Our rover's wheel has a springy tread, and something must catch a tread plate before the springs overstretch. The sixteen flat plates lie with their inner faces 173 mm from the wheel's axis and may move in by 13 mm. A knock of 0.9 kN can land on one of them, and the plate must still be able to rock.

In the middle of the wheel stands a drum 208 mm across. It has a flange 228 mm across with eight M3 threads on a 218 mm circle, in line with every second plate's centre. Your part comes on from one side, past teeth 222 mm across with sixteen 35 mm notches between them, in line with the plates' centres. Springs lie on the drum on both sides, so from the flange's face you have 5.5 mm, screw heads included.

Keep it light, as it turns with the wheel. Four a year.

The plates need a stop at 160 mm radius, and only a thin layer in the wheel's middle is free. A flat laser-cut disc of 3 mm 5052 fits: with button heads of 1.65 mm it takes 4.65 of the 5.5 mm.

The rim is round and 10 mm wide, so a flat plate touches it at one spot and can rock. Sixteen spokes, 12 mm wide, stand in line with the plates' centres, where that spot lies. Down a spoke with a screw the knock goes straight to the flange: 900 N / 26 mm² = 35 MPa beside the hole. The other eight spokes end 0.25 mm short of the drum, so there the rim first bends by that much between the screwed spokes, 119 mm apart. As a beam with clamped ends it then bears 24 × 70,000 MPa × 0.25 mm × 5 mm / (119 mm)² = 148 MPa, and 5052-H32 yields at about 190 MPa. From there on the spoke stands on the drum and takes the rest. The spokes are free for only 36 mm between flange and rim, too short to buckle at that load.

Their inner ends reach 104.25 mm radius and pass through the drum's notches as the disc goes on. Every second spoke has a 3.4 mm screw hole. Fillets of 6 mm join spokes and rim, and the open spaces save mass.

CAD program (CadQuery, mm):

```python
"""Stop disc. The bump stop: a round rim, on which a plate can rock, and spokes that pass the drum's notches and stand between two bows."""

from math import hypot
import cadquery as cq

CLEARANCE = {2: 2.4, 2.5: 2.9, 3: 3.4, 4: 4.5, 5: 5.5, 6: 6.6, 8: 9}  # ISO 273 medium
WHEEL_R, BOWS = 175, 16
PLATE_T = 2
DRUM_R = 104
BOW_TRAVEL = 13  # a plate lands on the stop disc at 2.4 times the wheel's load, before bows or hoops yield
STOP_T = 3
STOP_RIM = 10
STOP_SPOKE = 12
STOP_FLANGE_R = 114
STOP_SCREWS = (109, 0, 360, BOWS // 2)  # A screw circle: radius, start, angle, count


rim = WHEEL_R - PLATE_T - BOW_TRAVEL
spoke_length = rim - DRUM_R
spokes = (
    cq.Workplane("XY")
    .polarArray(rim - STOP_RIM / 2 - spoke_length / 2, 0, 360, BOWS)
    .rect(spoke_length, STOP_SPOKE)
    .extrude(-STOP_T)
)
drum = cq.Workplane("XY").circle(DRUM_R + 0.25).extrude(-STOP_T)

disc = (
    cq.Workplane("XY")
    .circle(rim)
    .circle(rim - STOP_RIM)
    .extrude(-STOP_T)
    .union(spokes)
    .cut(drum)
)
disc = (
    disc.edges("|Z")
    .filter(lambda e: hypot(e.Center().x, e.Center().y) > STOP_FLANGE_R and abs(e.Center().y) > 1)
    .fillet(STOP_SPOKE / 2)
)
disc = (
    disc.faces(">Z")
    .workplane(origin=(0, 0, 0))
    .polarArray(*STOP_SCREWS)
    .hole(CLEARANCE[3])
)

result = disc
```
